- Job: passes a steering servo's turn to a drag link, in a small outdoor robot.
- Datum: the servo's axis, upright, and the lever's underside.
- Above: a slipping hub, 36 mm across, sits on the lever. It has four M4 threads on a 26 mm circle, and their screws come from below.
- Below, on the axis: a 10 mm steady post with an M8 end screws in.
- Below, 50 mm from the axis: the link's joint hangs on an M8 screw that comes up from beneath. The link's middle is 11 mm under the lever.
- Neither M8 screw can be reached from above.
- Motion: 50° each way. With the wheels straight, the link lies square to the lever; at full turn its line passes as near as 28 mm to the axis. The hub slips at 10 N m.
- Ten a year.

The slip torque sets the load: with the wheels straight, 10 N m over 50 mm is 200 N at the link. At full turn only 28 mm are left, and the link takes about 357 N: 200 N across the arm and 296 N along it.

Nuts on top couldn't be reached, so both M8 screws need thread in the lever itself. That decides thickness and material. Steel plate of 8 mm gives each about six full turns, and steel threads bear being undone. Bending decides nothing: beside the hub's disc, 30 mm from the link, a section of 22 x 8 mm sees about 9 MPa from the force across the arm. At full turn the force along it, 15 mm under the arm's mid-thickness, adds about 21 MPa. The sum of 30 MPa is little for mild steel, which yields at 235 MPa.

The outline is laser-cut: a disc of 40 mm under the 36 mm hub, and an arm 22 mm wide with a round end, which leaves 7 mm of steel around the M8 thread. The four 4.5 mm holes are drilled and the two M8 holes drilled and tapped, since post and link need true threads. Zinc plating keeps off rust.

The model, in OpenSCAD:

```openscad
// Servo lever.

$fn = 96;

ARM_T = 8;
LEVER_L = 50;
HORN_R = 13;
eps = 0.01;

function polar(r, degrees) = [r * cos(degrees), r * sin(degrees)];

// Holes through the lever, along z at each place.
module holes(d, at) {
    for (p = at)
        translate([p[0], p[1], -eps])
            cylinder(d = d, h = ARM_T + 2 * eps);
}

HORN_HOLES = [for (k = [0:3]) polar(HORN_R, 45 + 90 * k)];

module servo_lever() {
    difference() {
        linear_extrude(ARM_T) {
            circle(HORN_R + 7);
            hull() {
                circle(d = 22);
                translate([LEVER_L, 0]) circle(d = 22);
            }
        }
        holes(4.5, HORN_HOLES);
        holes(8, [[0, 0], [LEVER_L, 0]]);
    }
}

servo_lever();
```
